Clamped between two friction linings, 76 mm outside and 42 mm inside, this disc is what a hoist's brake holds on to: it turns freely one way and must be caught within 20 degrees the other way. It sits on a 41.6 mm boss. Two pawls, 6 mm thick, pivot 66 mm from its axis on opposite sides; each nose ends square on a radius 36 degrees round from its pivot and reaches in to 43.65 mm from the axis, while the pawls' heads leave a radius of 54 mm free. At proof load the brake passes on 140 N m, which one pawl may have to take alone, under a clamp force of 13 kN. The linings run dry, and we build 6,000 hoists a year with one disc each.

To catch within 20 degrees I use 20 teeth, a step of 18. The number is even, so both opposed pawls drop in together.

The stopping faces are radial and 4.5 mm deep, from 48 mm down to 43.5 mm, and the square noses lie flat on them. One pawl alone presses with 140 / 0.0457 = 3.1 kN. From each root a ramp rises to the next crest and lifts the pawl gently. The roots have a 0.6 mm radius, so hardening does not start a crack there.

The disc is 6 mm thick like the pawls, and its 42 mm bore floats on the boss. A flat profile of this kind is fine-blanked; plain blanking would leave the stopping faces torn and tapered over much of the 6 mm, and the noses would not lie flat on them. It is 16MnCr5, carburised for the pawls' knocks, and both faces are ground afterwards, because the linings need them flat and parallel.

The model, in FreeCAD:

```python
"""Ratchet disc."""

import math
import FreeCAD as App
import Part
from FreeCAD import Vector

PLATE = 6
BOSS_D = 42
RATCHET_R, RATCHET_ROOT, RATCHET_TEETH = 48, 43.5, 20


def polar(r, degrees):
    return r * math.cos(math.radians(degrees)), r * math.sin(math.radians(degrees))


def outline(corners):
    """A polygon of corners (x, y, radius)."""
    points, arcs, edges = [Vector(x, y, 0) for x, y, radius in corners], [], []
    for corner, before, at, after in zip(corners, points[-1:] + points, points, points[1:] + points):
        a, b, radius = (before - at).normalize(), (after - at).normalize(), corner[2]
        half = a.getAngle(b) / 2
        cut = radius / math.tan(half)
        middle = at + (a + b).normalize() * (radius / math.sin(half) - radius)
        arcs.append((at + a * cut, middle, at + b * cut))
    for arc, following in zip(arcs, arcs[1:] + arcs[:1]):
        edges.append(Part.Arc(*arc).toShape())
        edges.append(Part.LineSegment(arc[2], following[0]).toShape())
    return Part.Face(Part.Wire(edges))


RATCHET_RIM = [c for a in (360 * k / RATCHET_TEETH for k in range(RATCHET_TEETH)) for c in ((*polar(RATCHET_R, a - 2), 1), (*polar(RATCHET_R, a), 0.5), (*polar(RATCHET_ROOT, a), 0.6))]

disc = outline(RATCHET_RIM).extrude(Vector(0, 0, PLATE))
result = disc.cut(Part.makeCylinder(BOSS_D / 2, PLATE))
Part.show(result)
```
